A patrol robot rolls on paving every night, unattended, so a flat tyre would strand it. Design the tyre.

- The aluminium rim is 50 mm wide. Its bed is 146 mm across, between two lips 4 mm wide and 150 mm across.
- The axle runs 90 mm above the ground.
- At least 10 mm is free on each side of the rim.
- Each wheel carries 184 N, and 500 N in a shock at a sill. Drive torque peaks at 28 N m.
- The robot steers by skidding, with up to 147 N sideways on each tyre.
- Speed 1.1 m/s; wet paving; -10 to 50 °C.
- 600 a year.

No air means no flats, so the tyre is solid: natural rubber, pressed and cured straight onto the primed rim. The bond carries the torque easily. 28 N m at a radius of 73 mm is 384 N over some 19,000 mm², or 0.02 MPa. The rim's lips hold the rubber against sideways scrub.

The outside is 180 mm, set by the axle's height. That leaves 17 mm of rubber over the bed to soften sills. Shoulders rounded to 13 mm let the tyre slide round in a turn instead of catching on an edge.

The mould parts at the middle of the tread. I keep a closed rib 12 mm wide there and cut the grooves from it straight out to each side, so both mould halves draw off along the axle. Each shoulder has 24 grooves, 4 mm wide and 3 mm deep. The two rows are staggered by half a pitch, so that they don't meet the ground together.

CAD program (build123d, mm):

```python
"""Tyre. The axle lies along z, which points outboard; z = 0 is the wheel hub's inboard face, 20 mm outboard of the rim's inboard edge."""

from build123d import *

SIDES = (1, -1)
WHEEL_D, WHEEL_W, TYRE_SHOULDER = 180, 50, 13
TREAD_GROOVES, TREAD_W, TREAD_DEEP, TREAD_RIB = 24, 4, 3, 12  # grooves in both shoulders, beside a closed middle rib
TRACK = 360
RIM_D = 150
RIM_BED, RIM_LIP = 146, 4  # the tyre fills the bed between two lips and covers them
ARM_X = 90
PULLEY_HUB = (9, 37)
COLLAR_L = 10
BEARING_W = 12
SPACER_L = 7
BEARINGS_AT = [PULLEY_HUB[1] + SPACER_L + k * (BEARING_W + SPACER_L) for k in (0, 1)]
COLLAR_AT = BEARINGS_AT[1] + BEARING_W
HUB_AT = COLLAR_AT + COLLAR_L
RIM_INBOARD = TRACK / 2 - WHEEL_W / 2 - ARM_X - HUB_AT


def tyre_seat():
    inboard, outboard = RIM_INBOARD, RIM_INBOARD + WHEEL_W
    return [(RIM_D, inboard), (RIM_D, inboard + RIM_LIP), (RIM_BED, inboard + RIM_LIP), (RIM_BED, outboard - RIM_LIP), (RIM_D, outboard - RIM_LIP), (RIM_D, outboard)]


with BuildPart() as tyre:
    with BuildSketch(Plane.XZ) as section:
        Polygon(*[(d / 2, z) for d, z in ((WHEEL_D, RIM_INBOARD), (WHEEL_D, RIM_INBOARD + WHEEL_W), *tyre_seat()[::-1])], align=None)
        fillet(section.vertices().group_by(Axis.X)[-1], TYRE_SHOULDER)
    revolve(axis=Axis.Z)
    for side in SIDES:
        with BuildSketch(Plane.XY.offset(RIM_INBOARD + (WHEEL_W + side * TREAD_RIB) / 2)):
            with PolarLocations(WHEEL_D / 2, TREAD_GROOVES, start_angle=side * 90 / TREAD_GROOVES):
                SlotOverall(2 * TREAD_DEEP, TREAD_W)
        extrude(amount=side * WHEEL_W / 2, mode=Mode.SUBTRACT)

result = tyre.part
```
